- Task: carries a servo's torque to a gripper link that turns on its own bearing about nearly the same axis.
- Datum: the link's outer face and the servo's axis; sizes in mm.
- Servo output: 16 in diameter, its face 4.2 above the link, with four holes for 2 mm tapping screws on a 12 circle.
- Link: carries a 4 mm steel pin, 20 from the axis, standing 2.6 above its face.
- Housing: its underside is 3.0 above the link, with a 16.8 hole round the output.
- Misalignment: the two axes may be up to 0.6 apart. Neither this nor any thrust may load the servo.
- Torque: 1.0 N m at stall, 0.25 held.
- Swing: 50 degrees, of which the last 3 in closing take up play and bending.
- 100 a year, indoors, greased.

Two axes that don't quite agree need a coupling that gives. The arm has a slot for the pin, 4.3 mm wide, which lets the pin float 0.8 mm each way along the arm. That covers the 0.6 mm. The 0.3 mm of side play is lost motion that I accept, so that the slot slides as printed.

Height is tight. A hub 3.8 mm high leaves 0.4 mm over the link, so no thrust passes. The arm is 2.2 mm thick and runs 0.4 mm under the housing. At stall the pin presses with 1.0 / 0.020 = 50 N on the 1.5 mm that bears between the chamfers. The round pin meets the slot's flat side on a line, which in PETG of 2 GPa flattens to a strip 0.38 mm wide: 50 / (1.5 x 0.38) = 88 MPa on average, and 112 MPa at its middle. Such a line starts to yield at about 1.8 times the material's 50 MPa, or 90 MPa, so stall leaves a dent about 0.01 mm deep, little beside the 0.3 mm of play. The held 0.25 N m halves the peak to 56 MPa, which is below yield.

The screw heads sink into the underside. Their pockets reach 8.1 mm from the axis, so the arm's root is a 19 mm disc, wider than the hub. It is printed solid in PETG on its underside, with the layers along the arm.

The part in FreeCAD (millimetres):

```python
"""Horn. Underside on z = 0, arm along -Y."""

import math

import FreeCAD as App
import Part
from FreeCAD import Vector

TAPPING_D = 2.2
TAPPING_CLEAR = 2.4
DOWEL_D = 4.0
SEAM_BREAK = 0.3
BRIDGE_STEP = 0.2
OUTPUT_D = 16.0
OUTPUT_PCD = 12.0
SERVO_POCKET_D = 4.2
SERVO_POCKET_DEPTH = 1.8
HORN_D = 19.0
HORN_TIP_D = 12.0
HORN_H = 3.8
HORN_ARM_T = 2.2
CRANK_R = 20.0
CRANK_PLAY = 0.3
CRANK_FLOAT = 0.8


def polar(radius, angle):
    return Vector(radius * math.cos(math.radians(angle)), radius * math.sin(math.radians(angle)), 0)


HORN_SCREWS = [polar(OUTPUT_PCD / 2, 45 + 90 * k) for k in range(4)]


def bridged_pocket(diameter, depth, hole):
    """A round pocket in the face that lies on the bed. Two steps of one layer each let the printer bridge it round the hole."""
    pocket = Part.makeCylinder(diameter / 2, depth + BRIDGE_STEP)
    for y in (hole / 2, -hole / 2 - diameter):
        pocket = pocket.cut(Part.makeBox(diameter, diameter, BRIDGE_STEP, Vector(-diameter / 2, y, depth)))
    square = Part.makeBox(hole, hole, 2 * BRIDGE_STEP, Vector(-hole / 2, -hole / 2, depth))
    return pocket.fuse(square).removeSplitter()


def outline(right_top, top, right_bottom, bottom):
    """A face between two arcs and two straight sides, symmetric about the Y axis."""
    left_top = Vector(-right_top.x, right_top.y, 0)
    left_bottom = Vector(-right_bottom.x, right_bottom.y, 0)
    return Part.Face(Part.Wire([
        Part.Arc(right_top, Vector(0, top, 0), left_top).toShape(),
        Part.LineSegment(left_top, left_bottom).toShape(),
        Part.Arc(left_bottom, Vector(0, bottom, 0), right_bottom).toShape(),
        Part.LineSegment(right_bottom, right_top).toShape(),
    ]))


slope = math.degrees(math.asin((HORN_D - HORN_TIP_D) / 2 / CRANK_R))
neck, tip = polar(HORN_D / 2, -slope), Vector(0, -CRANK_R, 0) + polar(HORN_TIP_D / 2, -slope)
arm = outline(neck, HORN_D / 2, tip, -CRANK_R - HORN_TIP_D / 2)

slot_r = (DOWEL_D + CRANK_PLAY) / 2
slot = outline(
    Vector(slot_r, -CRANK_R + CRANK_FLOAT, 0),
    -CRANK_R + CRANK_FLOAT + slot_r,
    Vector(slot_r, -CRANK_R - CRANK_FLOAT, 0),
    -CRANK_R - CRANK_FLOAT - slot_r,
)

up = Vector(0, 0, HORN_ARM_T)
horn = arm.extrude(up).cut(slot.extrude(up))
if horn.ShapeType != "Solid":
    horn = horn.Solids[0]
horn = horn.makeChamfer(SEAM_BREAK, [e for e in horn.Edges if abs(e.CenterOfMass.z) < 1e-4])
horn = horn.fuse(Part.makeCylinder(OUTPUT_D / 2, HORN_H)).removeSplitter()

pocket = bridged_pocket(SERVO_POCKET_D, SERVO_POCKET_DEPTH, TAPPING_CLEAR)
for screw in HORN_SCREWS:
    horn = horn.cut(Part.makeCylinder(TAPPING_D / 2, HORN_H + 2, screw - Vector(0, 0, 1)))
    horn = horn.cut(pocket.translated(screw))

result = horn.removeSplitter()
Part.show(result)
```
